Holds the motor that turns a robot's camera, shaft upwards, over a flat deck.

- Motor: 28 mm square, 31 mm long, its top edges bevelled 0.4 mm. On its upper face are a centring boss 22 mm across and 2 mm high, and four M2.5 threads on a 23 mm square, only 2.5 mm deep.
- A turning part sits on the shaft, its underside 2.5 mm above the motor's face.
- A sensor, 3.4 mm long and 8 mm wide, must be glued 2 mm above the motor's face, centred 13.2 mm behind the shaft's axis.
- Deck holes for M3: 10.5 mm fore and aft of the axis, 25.5 mm to either side.
- The camera should sit as low as the motor allows.
- A hand may push the camera backwards with 100 N, 26.8 mm above the motor's face.

A low camera means the motor hangs inside its support, just off the deck. That gives a hat shape: one 2 mm strip, laser cut, with four bends. Height is 31 mm of motor, 0.5 mm of air and 2 mm of sheet, 33.5 mm in all.

The legs stand 29 mm apart inside, 0.5 mm clear of the motor on each side. The inner bend radius must then be small. At 2 mm the motor's top edges would foul it; at 1 mm their bevels just meet the bend, so the seating must be checked on the first bracket. DC01 steel takes that bend; it is painted afterwards.

The four holes for the motor's screws end 0.55 mm from where the upper bends begin, and the boss hole 2.35 mm. Cut in the flat strip, they would be pulled out of shape by the bending. The laser therefore cuts only the outline and the four foot holes; these five are milled after bending, in one clamping, before the paint.

The 30 mm length just holds the sensor behind the 22.3 mm boss hole. M2.5 x 4 screws enter the motor by 2 mm, short of the holes' floors.

The push acts 58.3 mm above the deck and pulls 100 x 58.3 / 21 / 2 = 139 N on each front screw. Over half the bracket's length, that bends the foot to about 125 MPa, under the 140 MPa assumed for DC01's yield.

The part in CadQuery (millimetres):

```python
"""Pan bracket."""

from math import dist
import cadquery as cq

M25_CLEAR = 2.9
M3_CLEAR = 3.4
HAT_L, HAT_W, HAT_H, HAT_T, HAT_R, HAT_SPAN, HAT_CORNER = 30, 33, 33.5, 2, 1, 61, 4
HAT_SCREWS = (21, 51)
SERVO_HOLES = 23
SERVO_PILOT = 22
PILOT_PLAY = 0.3

half = [(HAT_SPAN / 2, 0), (HAT_SPAN / 2, HAT_T), (HAT_W / 2, HAT_T), (HAT_W / 2, HAT_H)]
under = [(HAT_W / 2 - HAT_T, HAT_H - HAT_T), (HAT_W / 2 - HAT_T, 0)]
section = [*half, *[(-y, z) for y, z in half[::-1]], *[(-y, z) for y, z in under[::-1]], *under]

hat = cq.Workplane("YZ").polyline(section).close().extrude(HAT_L / 2, both=True)
for corners, radius in (((half[2], under[0]), HAT_R), ((half[3], under[1]), HAT_R + HAT_T)):
    hat = (
        hat.edges("|X")
        .filter(lambda e: any(dist((abs(e.Center().y), e.Center().z), c) < 0.01 for c in corners))
        .fillet(radius)
    )

hat = hat.edges("|Z and (<Y or >Y)").fillet(HAT_CORNER)

hat = (
    hat.faces(">Z")
    .workplane(origin=(0, 0, HAT_H))
    .hole(SERVO_PILOT + PILOT_PLAY)
    .rarray(SERVO_HOLES, SERVO_HOLES, 2, 2)
    .hole(M25_CLEAR)
    .rarray(*HAT_SCREWS, 2, 2)
    .hole(M3_CLEAR)
)

result = hat
```
